A strip brush trails behind the rear brush hood and wipes the glass. Two supports carry its bar, so we need 300 a year.

Datum is the roller's axis, x toward the strip, z up, y from the support's own middle. The hood's outside steps from (49, 37) to (71, 37), (77, 28) and (77, 3). It has 4.1 mm holes at y ±19, at (62.5, 37) and (74, 32.5). The bar's front face stands upright at x 127. It has 4.5 mm holes at y ±15, nominally at z 10.5, and reaches from z -1 to 20.

Crews reset the strip's height by 4 mm up or down as it wears. Its tip is at z -41, and if it catches on a module clamp each support sees 40 N along x. A pipe clamp on the hood's step begins 31 mm to one side of your middle. It is wet all the time.

The support has to bridge 50 mm from hood to bar, resist a pull well below it and let the bar move up and down. I bend it from one strip of 2 mm stainless 304, 50 mm wide, which stays clear of the pipe clamp. It is left bare: nuts are slackened and slid on it at each adjustment, which would soon wear through a coating.

The strip lies on the hood's step, follows the slope down to z 27, runs level to x 127 and turns down to z 0. Lying on two faces of the hood, it can't rock about a single row of rivets. Four 4.1 mm holes match the hood's.

Two upright slots, 4.5 wide with 8 mm of travel, give the ±4 mm.

The weakest section is the rivet row on the slope. 40 N at 73.5 mm is 2.9 N·m, over 41.8 mm of net width: 105 MPa, about half the steel's yield.

CAD program (CadQuery, mm):

```python
"""Wiper bracket."""

import math
import cadquery as cq

CLEAR = {3: 3.4, 4: 4.5, 5: 5.5, 6: 6.6, 8: 9}
RIVET_HOLE = 4.1
HOOD_TOP = 68
HOOD = [(-55, 0), (-55, 55), (-40, HOOD_TOP), (40, HOOD_TOP), (49, 37), (71, 37), (77, 28), (77, 3)]
WIPER_X = 127
WIPER_HOLE_Z = 10.5
HANGER_RIVETS = 38
HANGER_AT = [(4, 13.5), (5, 5.4)]
HANGER_T, HANGER_W, HANGER_FROM, HANGER_Z, HANGER_SCREWS, WIPER_TRAVEL = 2, 50, 55, (27, 0), 30, 8  # the wiper's brackets
SIDES = (1, -1)


def make_wiper_bracket():
    """Lies on the hood's step and reaches back to the wiper, whose height is set in its slots."""
    t = HANGER_T
    (knee_x, knee_z), (end_x, end_z) = HOOD[5:7]
    slope = math.atan2(knee_z - end_z, end_x - knee_x)
    shift = t * math.tan(slope / 2)  # from an inner corner to the outer one, along x
    toe_z = HANGER_Z[0] - t
    toe_x = knee_x + (knee_z - toe_z) / math.tan(slope)

    outer = [(knee_x + shift, knee_z + t), (toe_x + shift, toe_z + t), (WIPER_X, HANGER_Z[0])]
    inner = [(knee_x, knee_z), (toe_x, toe_z), (WIPER_X - t, toe_z)]
    outline = [
        (HANGER_FROM, knee_z + t),
        *outer,
        (WIPER_X, HANGER_Z[1]),
        (WIPER_X - t, HANGER_Z[1]),
        *reversed(inner),
        (HANGER_FROM, knee_z),
    ]
    bracket = cq.Workplane("XZ").polyline(outline).close().extrude(HANGER_W / 2, both=True)

    # bends, with an inner radius of one thickness
    for (x, z), radius in zip(outer + inner, [2 * t, t, 2 * t, t, 2 * t, t]):
        bracket = bracket.edges("|Y").edges(cq.selectors.NearestToPointSelector((x, 0, z))).fillet(radius)

    # rivet holes, square to the hood's faces
    for face, along in HANGER_AT:
        (x0, z0), (x1, z1) = HOOD[face], HOOD[face + 1]
        way = cq.Vector(x1 - x0, 0, z1 - z0).normalized()
        plane = cq.Plane(
            origin=cq.Vector(x0, 0, z0) + way * along,
            xDir=way,
            normal=cq.Vector(-way.z, 0, way.x),
        )
        rivets = (
            cq.Workplane(plane)
            .pushPoints([(0, s * HANGER_RIVETS / 2) for s in SIDES])
            .circle(RIVET_HOLE / 2)
            .extrude(2 * t, both=True)
        )
        bracket = bracket.cut(rivets)

    slots = (
        cq.Workplane("YZ", origin=(WIPER_X, 0, WIPER_HOLE_Z))
        .pushPoints([(s * HANGER_SCREWS / 2, 0) for s in SIDES])
        .slot2D(WIPER_TRAVEL + CLEAR[4], CLEAR[4], 90)
        .extrude(-t)
    )
    return bracket.cut(slots)


result = make_wiper_bracket()
```
